- Front of a garment steamer's head: lets steam out and is stroked over cloth.
- Datum: a point on the head's centre line; x across, y up, in mm.
- Case behind it: a rounded triangle 146 wide, from y -23 to y 71, whose edge should show all round.
- Steam room in the case: a triangle with corners rounded to 10.8, 86 wide at y 2; spans y -8.8 to about y 43. Steam enters by a pipe whose lowest edge is at y -4.9; condensate should run back there and not out onto the cloth.
- Sponge seal round the steam room, 3 thick, pressed to 2 by this part.
- Fixing: countersunk 2.9 screws, heads 5.5 across, at (±58, 2) and (0, 61).
- Steam: 46 g/min through a 12.4 bore upstream. No snagging, no rust stains.
- 200,000 a year.

Wet, hot and rubbed on light cloth, it has to be stainless: 304 sheet, 1.5 mm thick, blanked and pierced in one stroke, then countersunk and polished so that no edge catches a thread.

The outline runs 3 mm inside the case's edge, which makes it 140 mm wide.

Steam leaves by 25 holes of 4.5 mm, in five rows that narrow upward with the triangle. Together they open 398 mm², over three times the 121 mm² of the bore upstream, so they do not hold the steam back. Each hole is three times as wide as the sheet is thick, which is easy on the punches, and about 3.5 mm of metal stays between them.

The lowest holes begin at y 4.75, nearly 10 mm above the pipe's lower edge. With the head upright, condensate reaches the pipe first and runs back. The screw heads sit in countersinks 6.3 mm across and 1.4 mm deep. Countersinks only as wide as the heads, 5.5 mm, would be too shallow: above its cone a 2.9 head has a straight rim of up to 0.4 mm, which would stand proud of the plate and catch threads.

The part in CadQuery (millimetres):

```python
"""Face plate."""

import cadquery as cq

PLATE_T = 1.5
FACE_SCREWS = [(-58, 2), (58, 2), (0, 61)]
STEAM_HOLES, STEAM_HOLE = [(8 * k - 4 * (6 - row), 7 + 7 * row) for row in range(5) for k in range(7 - row)], 4.5


def face_outline(less):
    face = cq.Workplane("XY").polyline([(0, 83.5), (-92.5, -9), (0, -24.3), (92.5, -9)]).close()
    return face.offset2D(-less, "intersection") if less else face


less = 3
plate = face_outline(less).extrude(PLATE_T)
for corner, r in ((">Y", 30), ("<X", 18), (">X", 18), ("<Y", 80)):
    plate = plate.edges("|Z").edges(corner).fillet(r - less)

plate = (
    plate.faces(">Z").workplane(origin=(0, 0, 0))
    .pushPoints(STEAM_HOLES)
    .hole(STEAM_HOLE)
)

# countersunk from below, where the workplane's y points to -y
plate = (
    plate.faces("<Z").workplane(origin=(0, 0, 0))
    .pushPoints([(x, -y) for x, y in FACE_SCREWS])
    .cskHole(3.5, 6.3, 90)  # wider than the 5.5 heads, to sink their straight rims too
)

result = plate
```
